A jetting hose feeds a sewer tool that may roll over in the pipe. This hollow shaft lets the hose stay still. All stations are in mm behind the front face of its thrust bearing.

- Thrust ball bearing 51107 (35 × 52 × 12) from 0 to 12. The water pulls the shaft rearward against it with 9.6 kN.
- Bronze bush, bore 35, from 12 to 66.7.
- Hose socket from 67: bore 35, 10 deep, then thread M32 × 1.5 to 92 and a relief to the floor at 95, where a 24 mm bore goes on. It is screwed on with thread locker, tight against the shaft's end, while the shaft is held from the front.
- Two O-rings 31 × 2.5, one sealing in the bush and one in the socket.
- Ahead of the bearing, a chamber 53 across is free for 8 mm and opens out further forward.
- Flow: 400 l/min at 100 bar, with little loss; proof pressure 150 bar.
- Gritty water, sewage outside, no grease.
- 40 a year.

Water sets the inside and the bearing sets the outside. A 24 mm bore passes 400 l/min at 14.7 m/s, which costs about 1 bar. The journal is 34.94 mm, for 0.06 mm of play in the bush.

A flange, 50 mm across and 6 mm thick, pulls on the bearing's front washer. The weakest section is the thread's run-out, 29.7 mm over the 24 mm bore: 9.6 kN on 240 mm² is 40 MPa. That and the slow turning need no hardening, so I choose 316 for its resistance to sewage. Journal, grooves and thread are turned in one chucking.

The O-ring grooves, 31 mm at the root and 3.4 mm wide, start at 22 and 70 mm, one in the bush and one in the socket. Two holes in the flange's front, 5 mm across and 3.5 mm deep, take a pin spanner while the socket is tightened.

CAD program (build123d, mm):

```python
"""Swivel spindle.

The solid stands with the flange's front at Z = 0, 6 mm ahead of the bearing's front face, and Z runs rearward to the hose.
Stations in the code are counted along the whole tool, where the bearing's front face is at 722.
"""

import math
from typing import NamedTuple
from build123d import *

RUN = 0.06  # play of a shaft in a wet bronze bush
FINER = 1.5
HOUSING_D = 134
SOCKET_X = 789
BEARING_X = 722
SPINDLE_D, SPINDLE_BORE_D, SPINDLE_FLANGE_D, SPINDLE_X, SPINDLE_END_X, SPINDLE_THREAD = 35, 24, 50, 716, 817, 32
SPINDLE_PIN_D = 5
SPINDLE_PIN_R = 19
SPINDLE_PIN_DEPTH = 3.5
SWIVEL_ROOT_D = 31
SWIVEL_GROOVE_W = 3.4
SWIVEL_SEAL_XS = (744, 792)


class Round(NamedTuple):
    """A turned piece. A corner is (diameter, station) or (diameter, station, chamfer); bores start at their mouth."""

    outside: list
    front: list = ()  # the bore from the front
    rear: list = ()  # the bore from the rear
    grooves: list = ()  # (root diameter, from, to)
    galleries: list = ()  # grooves in a bore: (diameter, from, to)
    threads: list = ()  # (male, diameter, pitch, from, to)

    @property
    def x(self):
        return self.outside[0][1]

    @property
    def length(self):
        return self.outside[-1][1] - self.x


SWIVEL_SPINDLE = Round([(SPINDLE_FLANGE_D, SPINDLE_X, 0.5), (SPINDLE_FLANGE_D, BEARING_X, 0.3), (SPINDLE_D - RUN, BEARING_X),
                        (SPINDLE_D - RUN, SOCKET_X + 9, 0.5), (SPINDLE_THREAD, SOCKET_X + 9), (SPINDLE_THREAD, SPINDLE_END_X, 1)],
                       rear=[(SPINDLE_BORE_D, SPINDLE_END_X, 0.5), (SPINDLE_BORE_D, SPINDLE_X, 1)],
                       grooves=[*[(SWIVEL_ROOT_D, x, x + SWIVEL_GROOVE_W) for x in SWIVEL_SEAL_XS], (SPINDLE_THREAD - 2.3, SOCKET_X + 9, SOCKET_X + 12)],
                       threads=[(True, SPINDLE_THREAD, FINER, SOCKET_X + 12, SPINDLE_END_X)])


def broken(corners, x, bore=False):
    """A profile as (radius, z, rounding) points, measured from station x. A negative chamfer rounds the corner; a hollow rounding is negative."""
    points = [Vector(c[0] / 2, c[1] - x) for c in corners]
    beyond = Vector(1 if bore else -1, 0)
    out = []
    for corner, before, here, after in zip(corners, [points[0] + beyond, *points], points, [*points[1:], points[-1] + beyond]):
        size = corner[2] if len(corner) > 2 else 0
        if size:
            first, second = (here + (other - here).normalized() * abs(size) for other in (before, after))
            out += [(first.X, first.Y, 0), (second.X, second.Y, math.copysign(max(-size, 0), (here - before).cross(after - here).Z))]
        else:
            out.append((here.X, here.Y, 0))
    return out


def half_section(shape):
    """What a turned piece is revolved from: its outside, less its bores and grooves."""
    with BuildSketch(Plane.XZ) as section:
        points = broken(shape.outside, shape.x)
        points = [(0, 0, 0), *points, (0, shape.length, 0), (0, 0, 0)]
        with BuildLine():
            for a, b in zip(points, points[1:]):
                RadiusArc(a[:2], b[:2], -b[2]) if b[2] else Line(a[:2], b[:2])
        make_face()
        for bore in filter(None, (shape.front, shape.rear)):
            points = [p[:2] for p in broken(bore, shape.x, bore=True)]
            points = [(0, points[0][1]), *points, (0, points[-1][1])]
            Polygon(*(points if bore is shape.front else points[::-1]), align=None, mode=Mode.SUBTRACT)
        for d, start, end in shape.grooves:
            with Locations((d / 2, start - shape.x)):
                Rectangle(HOUSING_D, end - start, align=Align.MIN, mode=Mode.SUBTRACT)
        for d, start, end in shape.galleries:
            with Locations((0, start - shape.x)):
                Rectangle(d / 2, end - start, align=Align.MIN, mode=Mode.SUBTRACT)
    return section.sketch


def sunk(d, depth):
    """A hole from each current location, down its Z."""
    Cylinder(d / 2, depth, align=(Align.CENTER, Align.CENTER, Align.MAX), mode=Mode.SUBTRACT)


with BuildPart() as spindle:
    revolve(half_section(SWIVEL_SPINDLE), Axis.Z)
    with Locations((SPINDLE_PIN_R, 0, SPINDLE_PIN_DEPTH), (-SPINDLE_PIN_R, 0, SPINDLE_PIN_DEPTH)):  # for a pin spanner
        sunk(SPINDLE_PIN_D, SPINDLE_PIN_DEPTH)

result = spindle.part
```
